A floor track for a heavy robot has to be levelled on an uneven slab and then held down, and this part links its beam to each of eight floor plates. From the beam's vertical outer face and the foot's middle, the floor plate offers two upright M20 studs 52 mm out and 57 mm to either side, with a flat steel surface between them; two upright gussets, 12 mm thick and centred 112 mm to either side, stand on the part and reach 85 mm out. One foot may carry 50 kN, and 480 are needed a year.

The foot must push up to level the frame and pull down to hold it. The plate therefore has three holes in one line, 52 mm from the beam. The middle one is threaded M20 for a jacking bolt that stands on the floor plate. The outer two are 24 mm clearance holes for the studs, which leaves 2 mm all round for the frame's welding errors.

It is S355, laser-cut, 250 × 90 × 20 mm. At the beam's face, 50 kN × 52 mm = 2.6 kN m bends a section modulus of 250 × 20² / 6 = 16.7 cm³, so the stress is 156 MPa even without the gussets' help. The 20 mm also gives the jacking thread one diameter. The width leaves 7 mm outside each gusset for its weld. The thread is cut after welding.

CAD program (FreeCAD, mm):

```python
"""Foot plate."""

import FreeCAD as App
import Part
from FreeCAD import Vector

FOOT_L = 250
FOOT_W = 90
FOOT_T = 20
FOOT_BOLT_Y = 52
FOOT_BOLT_PITCH = 57


def foot_plate():
    plate = Part.makeBox(FOOT_L, FOOT_W, FOOT_T, Vector(-FOOT_L / 2, -FOOT_W, 0))
    corners = [e for e in plate.Edges
               if abs(e.CenterOfMass.y + FOOT_W) < 0.01 and abs(e.CenterOfMass.z - FOOT_T / 2) < 0.01]
    plate = plate.makeFillet(4, corners)
    holes = [(-FOOT_BOLT_PITCH, 24), (0, 20), (FOOT_BOLT_PITCH, 24)]
    return plate.cut([Part.makeCylinder(d / 2, FOOT_T + 2, Vector(x, -FOOT_BOLT_Y, -1)) for x, d in holes])


result = foot_plate()
Part.show(result)
```
